Behind the chamber of an incubator shaker, a steel sheet separates the heater shaft from the power supply and relay. It needs insulating on its rear face. Heights are from the shaft's floor, and x is from the middle, positive to the user's right.

- Sheet: 349 mm high, with side flanges pointing rearward, 533 mm apart inside. Screw heads stand 2.2 mm in from the flanges.
- Heater: 1,000 W, its tube 16 mm in front of the sheet. Its surface is estimated at 530 °C, still to be tested.
- Must stay accessible from behind: two gland nuts, 21 mm across flats, at x ±165, height 274; a cut-out with a 32 mm flange and reset button at x 0, height 314; an earth tab, 8 mm across, at x 235, height 154.
- The power supply begins 20 mm behind the sheet.
- No load but its own weight. Yearly need: 1,500.

A fan can fail while the heater is on, and the tube is only 16 mm from the sheet. Plastic foam would then depend on the cut-out to survive, so I use ceramic fibre board. It is a flat piece with four holes, which a laser cuts without a die.

The board is 10 mm thick, which leaves 10 mm of air before the power supply. It covers the sheet's full 349 mm of height. At 527 mm wide it stops 3 mm short of each flange, so it passes the 2.2 mm screw heads with 0.8 mm to spare.

All four holes are 36 mm. The cut-out sets that size: its 32 mm flange gets 2 mm at each end, and its reset button stays within reach. The gland nuts, about 24 mm over their corners, get some 6 mm all round. The board is stuck to the sheet with silicate cement, since it carries only itself.

The part in CadQuery (millimetres):

```python
"""Rear insulation, drawn as seen from the front.

Heights here are from the bench, 156 mm below the shaft's floor.
The face on z = 0 lies on the sheet, and the board reaches rearward to z = -10.
"""

import math

import cadquery as cq

SIDES = (-1, 1)  # left, right
BROW = (127, 525)
NAPE = (362, 516)
WALL_X = 267.5
FOAM_T = 10
BULKHEAD_Y = 312
BULKHEAD_Z = 156
CEILING = 13
HEATER_PITCH = 110
HEATER_Z = 430
CUTOUT_Z = 470
TAB_X = 235


def roof(y, under=0):
    """The height at y of the line that runs under the roof."""
    slope = (NAPE[1] - BROW[1]) / (NAPE[0] - BROW[0])
    return BROW[1] + slope * (y - BROW[0]) - under * math.hypot(1, slope)


TAB = (TAB_X, 310)
CUTOUT_AT = (0, CUTOUT_Z)
GLANDS = [(s * 1.5 * HEATER_PITCH, HEATER_Z) for s in SIDES]

top = roof(BULKHEAD_Y, CEILING)
board = (
    cq.Workplane("XY")
    .moveTo(0, (BULKHEAD_Z + top) / 2)
    .rect(2 * WALL_X - 8, top - BULKHEAD_Z)
    .pushPoints([*GLANDS, CUTOUT_AT, TAB])
    .circle(36 / 2)
    .extrude(-FOAM_T)
)

result = board
```
